Background: the lower blade of kitchen shears, which is also the thumb's lever. Coordinates are in mm from the pivot axis, shut, x to the tips, y up; its inner face is z = 0 and it lies in front.

- Turns 75 degrees, tips down, on a 7.93 journal under a 15 mm thrust washer. A disc spring behind the other blade presses the two together with 150 N.
- Cuts against a plain edge through (20, 0), (36, 12.5), (54, 27) and (70, 44); skin must not slide forward. Puts 400 N or more on bone.
- Cracks nuts against a jaw from (-24, -9.5) to (-47, -12.6).
- Cuts wire against a notch with its floor at (-53.3, -10.4).
- Lifts crown caps, 32 across and 6 high.
- Opened, clears a handle nose 40.5 from (22, 7).
- Anchors a plastic thumb handle behind x = -14, whose lower bar lies between y = -7 and -1 beyond x = -75.
- 150 N at x = -90 must not bend it.
- Dishwasher. Yearly need: 200,000.

One flat piece can do all of this: stainless 420, blanked from 3 mm strip, hardened, then ground to 2.8 mm. The 8 mm bore gives 0.07 mm of play.

Twenty-seven round flutes, 0.35 mm deep at 1.63 mm pitch, hold skin in the cut. A hollow 24 mm from the pivot traps bone, where 150 N at 90 mm becomes 560 N. The inner face is bowed by 0.15 mm, so the edges meet at their crossing.

A hook and a hump in the spine take the crown cap. The heel is rounded to swing past the handle nose with about 0.5 mm to spare.

Behind the pivot are a toothed jaw and a tab with a sharpened arch, which passes the wire notch by 0.5 mm. The tang has a waist and a hooked end that lock it in moulded plastic. At the jaw it is 7.6 mm deep: 150 x 54 / (2.8 x 7.6² / 6) = 300 MPa, far below yield.

The part in FreeCAD (millimetres):

```python
"""Front blade."""

import math
import FreeCAD as App
import Part
from FreeCAD import Vector

BLADE_T = 2.8  # ground from 3 mm strip
CORNER_R = 0.5
EDGE_STOCK = 0.3  # the blank stands this far beyond the ground edge
EDGE_ANGLE, WIDE_ANGLE, WIDE_LAND = 60, 14, 0.8  # edge bevel, wide bevel and its height at the edge
JAW_TEETH, JAW_DEPTH = 7, 0.7
BOW = 0.15
FRONT_BOW = ((47, 6), 55.5)
LEAD_DEPTH, LEAD_ANGLE = 0.6, 25  # on the tab's inner face, so that it rides onto the other blade
FRONT_EDGE = [(79, 55.7), (70, 48.5), (55, 37.2), (40, 27.6), (31, 21.2), (25, 14.6), (21, 11.6), (15, 11), (10.5, 11.7), (7, 13.8)]
FRONT_WIDE = [(79, 56.9), (60, 41.6), (45, 31.1), (35, 26), (28, 24.3), (23, 24.2)]
FRONT_ARCH = [(-56, -15), (-55, -12.2), (-53.5, -10.9), (-51.8, -12.1), (-50, -15)]  # shut, it cuts a wire; part shut, it scores the sheath
FRONT_LEAD = [(-60, -14), (-47, -14)]
JAW_BEVEL, JAW_LAND = [(-47.3, -6.8), (-36, -2.7), (-26.4, -2)], 1.4  # across the tips of the teeth
FRONT_BEVELS = [(FRONT_WIDE, WIDE_LAND, WIDE_ANGLE), (FRONT_EDGE, 0, EDGE_ANGLE), (FRONT_ARCH, 0, EDGE_ANGLE),
                (JAW_BEVEL, JAW_LAND, EDGE_ANGLE)]
FLUTES, FLUTE_PITCH, FLUTE_FIRST = 27, 1.63, 5.6  # along the edge, from its start beyond the tip
FLUTE_R, FLUTE_DEPTH = 0.5, 0.35  # round scallops in the edge, which widen until they touch
FLUTE_ANGLE, FLUTE_FLARE, FLUTE_L = 40, 30, 4  # the slope of their floors; half angle and length of their cones
FRONT_THROAT = [(8, 11.8), (0, 12.1), (-14, 11)]
FRONT_TANG = [(-22, 9.2), (-32, 6.8), (-44, 3.7), (-55, 0.9), (-61, 1.5), (-64.7, 3.8), (-69, -0.2), (-74, -2.6),
              (-77, -5.5)]  # a waist and a hooked end lock it in the handle
FRONT_TAB = [[(-60, -4.8)], [(-59.2, -6.9), (-58.5, -9.8), (-58.3, -13.9)], [(-56.7, -13.9)],
             [(-55.2, -12.1), (-53.5, -11.2), (-51.5, -12.1), (-49.5, -13.9)], [(-48.3, -13.7)], [(-48.3, -6.8)]]
UPPER_JAW = [(-47.6, -6.4), (-36, -2.1), (-25.3, -1.5)]
FRONT_COLLAR = [(-21, -0.9), (-16.3, 0.8)]
HEEL = [[(-12.7, -7), (-6, -14.3), (2, -16.8), (9, -15.6), (14.6, -13.8)], [(14, -12.3)]]
OPENER = [(11.5, -12.7), (9.6, -11.4), (9, -9.3), (10, -7.2), (13, -5.8), (20, -5.9), (25, -4.7), (28, -2), (29.6, 1.6), (31.3, 6.1),
          (34.5, 8.3), (37.3, 6.9), (38.1, 4), (37, 0.4)]  # the first hook and the hump take a 26 mm crown cap, 6 high
FRONT_SPINE = [(47, 9.9), (60.6, 24.3), (70.4, 37.5), (74.3, 45.5), (76.9, 53.6)]
BORE = 8


def left_of(tangent):
    """The direction in the blade's plane to the left of a tangent."""
    return Vector(0, 0, 1).cross(tangent)


def spline(points):
    """An edge that runs smoothly through the points."""
    curve = Part.BSplineCurve()
    curve.interpolate(points)
    return curve.toShape()


def blank_of(runs):
    """A blank, with the corners of its outline rounded."""
    edges, last = [], Vector(*runs[-1][-1])
    for run in runs:
        points = [last] + [Vector(*p) for p in run]
        if len(run) > 1:
            edges.append(spline(points))
        else:
            edges.append(Part.makeLine(*points))
        last = points[-1]
    blank = Part.Face(Part.Wire(edges)).extrude(Vector(0, 0, BLADE_T))
    corners = [e for e in blank.Edges if abs(e.Vertexes[0].Z - e.Vertexes[-1].Z) > BLADE_T / 2]
    return blank.makeFillet(CORNER_R, corners)


def jaw(arc):
    """Wavy nutcracker teeth along an arc."""
    line, steps = Part.Arc(*[Vector(*p) for p in arc]).toShape(), 2 * JAW_TEETH
    first, last = line.FirstParameter, line.LastParameter
    places = [first + (last - first) * k / steps for k in range(steps + 1)]
    return [line.valueAt(u) + left_of(line.tangentAt(u)) * (JAW_DEPTH / 2 * (-1) ** k)
            for k, u in enumerate(places)]


def front_blank():
    edge = [(x - EDGE_STOCK / 2, y + EDGE_STOCK) for x, y in FRONT_EDGE[1:-2]]
    return blank_of([[*edge, *FRONT_THROAT, *FRONT_TANG], *FRONT_TAB, [*jaw(UPPER_JAW)[1:], *FRONT_COLLAR], *HEEL, OPENER, FRONT_SPINE])


def bevel(line, z, angle):
    """What the wheel takes away left of a line, rising from z at that angle."""
    path, rise = spline([Vector(x, y, z) for x, y in line]), BLADE_T + 0.2 - z
    slope = math.tan(math.radians(angle))
    start = path.valueAt(path.FirstParameter)
    left = left_of(path.tangentAt(path.FirstParameter))
    corners = [(-0.8, -0.8 * slope), (rise / slope, rise), (-0.8, rise), (-0.8, -0.8 * slope)]
    profile = Part.makePolygon([start + left * x + Vector(0, 0, y) for x, y in corners])
    return Part.Wire([path]).makePipeShell([profile], True, False)


def hollow(centre, rim):
    """What the bow takes off an inner face that looks down."""
    reach, drop = 1.2 * rim, BOW * 1.2 ** 2  # run out past its rim
    radius = (reach ** 2 + drop ** 2) / (2 * drop)
    latitude = math.degrees(math.acos(reach / radius))
    return Part.makeSphere(radius, Vector(*centre, BOW - radius), Vector(0, 0, 1), latitude, 90, 360)


def flutes():
    """The plane that the flutes' cones stand on, with x along the edge, and their centres in it."""
    edge = spline([Vector(*p) for p in FRONT_EDGE])
    places = [edge.getParameterByLength(FLUTE_FIRST + k * FLUTE_PITCH) for k in range(FLUTES)]
    roots = [edge.valueAt(u) + left_of(edge.tangentAt(u)) * FLUTE_DEPTH for u in places]
    along = (roots[-1] - roots[0]).normalize()
    tilt = math.radians(90 - FLUTE_ANGLE - FLUTE_FLARE)
    up = Vector(0, 0, math.cos(tilt)) + left_of(along) * math.sin(tilt)
    base = App.Placement(roots[0] - up * (FLUTE_DEPTH / 2), App.Rotation(along, up.cross(along), up, "ZXY"))
    to_local = base.inverse()
    return base, [Vector(p.x, p.y - p.z * math.tan(math.radians(FLUTE_FLARE)) - FLUTE_R, 0)
                  for p in map(to_local.multVec, roots)]


def front_plate():
    return front_blank().cut(Part.makeCylinder(BORE / 2, BLADE_T))


def make_front_blade():
    base, centres = flutes()
    blade = front_plate()
    for line, z, angle in FRONT_BEVELS:
        blade = blade.cut(bevel(line, z, angle))
    lead = bevel(FRONT_LEAD, BLADE_T - LEAD_DEPTH, LEAD_ANGLE)
    blade = blade.cut(lead.mirror(Vector(0, 0, BLADE_T / 2), Vector(0, 0, 1)))
    blade = blade.cut(hollow(*FRONT_BOW))
    turn = App.Rotation(Vector(0, 0, 1), -90)  # keeps the cones' seams out of the blade
    cones = []
    for centre in centres:
        cone = Part.makeCone(FLUTE_R, FLUTE_R + FLUTE_L * math.tan(math.radians(FLUTE_FLARE)), FLUTE_L)
        cone.Placement = base * App.Placement(centre, turn)
        cones.append(cone)
    return blade.cut(cones)


result = make_front_blade()
Part.show(result)
```
